Inside an optical plug, light must pass between diodes that face up from a board and fibres that lie along it. In mm: x from the plug's tip, y from its middle, z from its underside.

- Board top z 3.25. Eight diodes at x 26.1, their faces at z 3.45, at y ±0.625, 0.875, 1.125 and 1.375.
- Chips and gold wires between them fill x 23.4–26.3, y ±3.35, up to z 3.6, and must not be touched.
- Fibres: 50 µm cores, ends at x 29, z 5.05, at the same y. Their ferrule, 6.4 x 2.5, has two 0.7 holes at y ±2.3.
- A spring clip 7 wide passes over the top and presses block and ferrule together between x 21.9 and 37, at about 7 N.
- Heat pads start at y ±4.9; the roof is at z 7.7.
- Light 850 nm; keep dust out of the path.
- Case 0 to 70 °C; 200,000 a year.

Lenses, mirror and ferrule seat must agree within microns, so one moulding holds them all. PPSU is clear at 850 nm and stands the heat.

Light from a diode is made parallel by a lens 0.3 mm above it, turns at a 45° face and is focused by a second lens 0.48 mm before the fibre. With an index near 1.64 total reflection begins at 37.6°, so the face works uncoated, with a well of air behind it. The two distances image the 50 µm core at 50 x 0.3 / 0.48 = 31 µm on the diode.

A hollow below, with walls 1 mm thick, clears the wires by about 0.19 mm. The walls stand on the board, where a bead of glue shuts out dust.

Two posts of 0.69 mm enter the ferrule. One is cut to a diamond, so it only stops rotation and a small error in spacing can't jam it. A slide in the mould forms the posts and the fibres' lenses together. The front upper edge is rounded for the clip.

The model, in FreeCAD:

```python
"""Lens block. The beams run parallel between two lenses, which image the 50 um core at 31 um on the chip."""

import FreeCAD as App
import Part
from FreeCAD import Vector

height = 8.5
card_z = 2.25
card_t = 1
card_top = card_z + card_t
axis_z = 5.05
fibre_pitch = 0.25
guide_d = 0.7
guide_y = 2.3
guide_l = 1.5
guide_land = 0.1
ferrule_x = 29
fibres_y = [fibre_pitch * (k - 5.5) for k in range(12)]
lit_y = fibres_y[:4] + fibres_y[8:]
lens_x, lens_half, lens_z, lens_wall, beam_x, well_half, well_z = 21.9, 4.5, 7.05, 1, 26.1, 3.2, axis_z - 0.2
chip_lens_r, chip_lens_h, chip_focus, fibre_lens_r, fibre_lens_h, fibre_focus = 0.21, 0.035, 0.3, 0.3, 0.025, 0.48  # for an index of 1.64
array_size = (0.3, 1, 0.2)
clip_t = 0.25
clip_r = 1
sides = (1, -1)


def box(x0, x1, half, z0, z1):
    """A block about the middle plane y = 0."""
    return Part.makeBox(x1 - x0, 2 * half, z1 - z0, Vector(x0, -half, z0))


def prism(points, direction):
    """The closed outline through the points, extruded."""
    return Part.Face(Part.makePolygon(points + points[:1])).extrude(direction)


apex_z, apex_x = card_top + array_size[2] + chip_focus, ferrule_x - fibre_focus

lens = box(lens_x, ferrule_x, lens_half, card_top, lens_z)
front_top = [e for e in lens.Edges if e.CenterOfMass.x < lens_x + 0.01 and e.CenterOfMass.z > lens_z - 0.01]
lens = lens.makeFillet(clip_r + clip_t, front_top)
lens = lens.cut(box(lens_x + lens_wall, ferrule_x - lens_wall, lens_half - lens_wall, card_top, apex_z + chip_lens_h))

# The well's rear face is the 45 degree mirror; the clip covers it
well = prism(
    [
        Vector(lens_x + 1.4, -well_half, height),
        Vector(lens_x + 1.6, -well_half, well_z),
        Vector(beam_x - axis_z + well_z, -well_half, well_z),
        Vector(beam_x + lens_wall, -well_half, axis_z + lens_wall),
        Vector(beam_x + 1.3, -well_half, height),
    ],
    Vector(0, 2 * well_half, 0),
)
well = well.makeFillet(0.2, [e for e in well.Edges if e.BoundBox.YLength > well_half])
lens = lens.cut(well)
lens = lens.cut(box(apex_x - fibre_lens_h, ferrule_x, 1.7, axis_z - 0.4, axis_z + 0.4))

for y in lit_y:
    lens = lens.fuse(Part.makeSphere(chip_lens_r, Vector(beam_x, y, apex_z + chip_lens_r)))
    lens = lens.fuse(Part.makeSphere(fibre_lens_r, Vector(apex_x - fibre_lens_r, y, axis_z), Vector(1, 0, 0)))

post = Part.makeCylinder((guide_d - 0.01) / 2, guide_l, Vector(ferrule_x, guide_y, axis_z), Vector(1, 0, 0))
post = post.makeChamfer(0.15, [e for e in post.Edges if e.BoundBox.XMin > ferrule_x + guide_l / 2])
round_post = post.mirror(Vector(0, 0, 0), Vector(0, 1, 0))
for s in sides:  # one post is relieved to a diamond: it only keeps the ferrule from turning about the other
    flank = prism(
        [
            Vector(ferrule_x, guide_y + s * guide_d, axis_z - guide_d / 2),
            Vector(ferrule_x, guide_y + s * guide_land / 2, axis_z - guide_d / 2),
            Vector(ferrule_x, guide_y + s * guide_d / 3, axis_z),
            Vector(ferrule_x, guide_y + s * guide_land / 2, axis_z + guide_d / 2),
            Vector(ferrule_x, guide_y + s * guide_d, axis_z + guide_d / 2),
        ],
        Vector(guide_l, 0, 0),
    )
    post = post.cut(flank)

result = lens.fuse(post).fuse(round_post).removeSplitter()
Part.show(result)
```
